A pipette's drum counter shows tenths and units on two wheels, so 40,000 are needed a year. Each runs loose on a Ø7.94 screw, in a stack with 5.7 mm from wheel to wheel, behind a lens of 7.9 mm inner radius. Heights are from the wheel's lower face. The carry pinions stand on an axis 9.8 mm from the screw's; they have eight teeth of module 0.7, shifted by +0.3. The one below reaches up to 0.8 and turns the wheel 36° when it moves by two teeth. The one above has four long teeth from 3.3 up and four short ones between them from 4.9 up. Once a turn the wheel must move it by two teeth, and at all other times keep it from turning. Only the fingers' light setting torque acts, and the wheels run dry.

Two teeth have to give 36°, so the lower edge carries a ring of 20 teeth, 1.2 mm high. Above it a plain Ø14.6 drum, 3.3 mm high, takes the ten printed digits, and the long pinion teeth ride on it and lock. Two carry teeth stand 18° apart on top. Between them the drum is cut down to 2.9, so that a long tooth can swing through with 0.4 mm to spare below.

I mould the wheel in acetal, which slides well without oil. The teeth are open along the pull, and the bore starts at Ø8.14 and widens upward for draft. The wheel is 5.64 high, which leaves 0.06 mm of play in each pitch. Its gate sits under the hub, so the top has a recess of Ø10.6 and 0.6 deep in which the next wheel's gate scar runs free. The uppermost wheel has no use for its carry teeth, but one mould then serves both.

CAD program (CadQuery, mm):

```python
"""Number wheel."""

from math import acos, cos, pi, radians, sin, tan
import cadquery as cq

DRAFT = 0.6
SLOPE = tan(radians(DRAFT))
GATE_ROOM = 0.6
WHEEL_PITCH = 5.7
WHEEL_D = 14.6
DRUM_H = 4.5
MODULE = 0.7
WHEEL_TEETH = 20
SHIFT = 0.3
BACKLASH = 0.14
GEAR_W, LOCK_W, END_PLAY, RUN = 1.2, 1.2, 0.06, 0.2
TOOTH_GAP, DRUM_CHAMFER = 0.4, 0.2  # pinion teeth clear the drums by more than the whole stack can float
WHEEL_H = WHEEL_PITCH - END_PLAY
WHEEL_RECESS_R = 5.3
SCREW_D = 7.94


def turned(*profile):
    """A solid of revolution about z from (radius, z) corners."""
    return cq.Workplane("XZ").polyline(profile).close().revolve(360, (0, 0, 0), (0, 1, 0))


def gear_tooth(teeth, shift, tip_r, height):
    """One involute tooth along +x, from the centre out."""
    pitch_r, pressure = MODULE * teeth / 2, radians(20)
    base_r = pitch_r * cos(pressure)
    half = (MODULE * (pi / 2 + 2 * shift * tan(pressure)) - BACKLASH / 2) / (2 * pitch_r) + tan(pressure) - pressure
    flank = []
    for k in range(5):
        r = base_r + (tip_r - base_r) * k / 4
        roll = acos(min(base_r / r, 1))
        flank.append((r * cos(half - tan(roll) + roll), r * sin(half - tan(roll) + roll)))
    other = [(x, -y) for x, y in flank]
    return (
        cq.Workplane("XY")
        .moveTo(0, 0)
        .lineTo(*other[0])
        .spline(other[1:], includeCurrent=True)
        .threePointArc((tip_r, 0), flank[-1])
        .spline(flank[-2::-1], includeCurrent=True)
        .close()
        .extrude(height)
    )


def root_radius(teeth, shift):
    return MODULE * (teeth / 2 - 1.25 + shift)


root_r, half = root_radius(WHEEL_TEETH, -SHIFT), 180 / WHEEL_TEETH
low, notch = GEAR_W, DRUM_H - LOCK_W - TOOTH_GAP

wheel = turned((0, low), (WHEEL_D / 2 + 1, low), (WHEEL_D / 2 + 1, DRUM_H - DRUM_CHAMFER - 1), (WHEEL_D / 2 - DRUM_CHAMFER, DRUM_H), (0, DRUM_H))
wheel = wheel.cut(
    cq.Workplane("XY", origin=(0, 0, notch))
    .polyline([(0, 0), (WHEEL_D, -WHEEL_D * tan(radians(half))), (WHEEL_D, WHEEL_D * tan(radians(half)))])
    .close()
    .extrude(DRUM_H)
)

for z, height, count in ((notch, WHEEL_H - notch, 2), (0, GEAR_W, WHEEL_TEETH)):
    gear = cq.Workplane("XY").circle(root_r).extrude(height)
    tooth = gear_tooth(WHEEL_TEETH, -SHIFT, WHEEL_D / 2 + 0.2, height)
    for k in range(count):
        gear = gear.union(tooth.rotate((0, 0, 0), (0, 0, 1), (2 * k - 1) * half))
    wheel = wheel.union(gear.translate((0, 0, z)))

wheel = wheel.intersect(
    cq.Workplane("XY").circle(WHEEL_D / 2).extrude(1.5 * WHEEL_H, both=True).rotate((0, 0, 0), (0, 0, 1), 180)
)

bore, floor = (SCREW_D + RUN) / 2, WHEEL_H - GATE_ROOM
wheel = wheel.cut(
    turned((0, 0), (bore, 0), (bore + floor * SLOPE, floor), (WHEEL_RECESS_R, floor), (WHEEL_RECESS_R, WHEEL_H), (0, WHEEL_H))
)

result = wheel
```
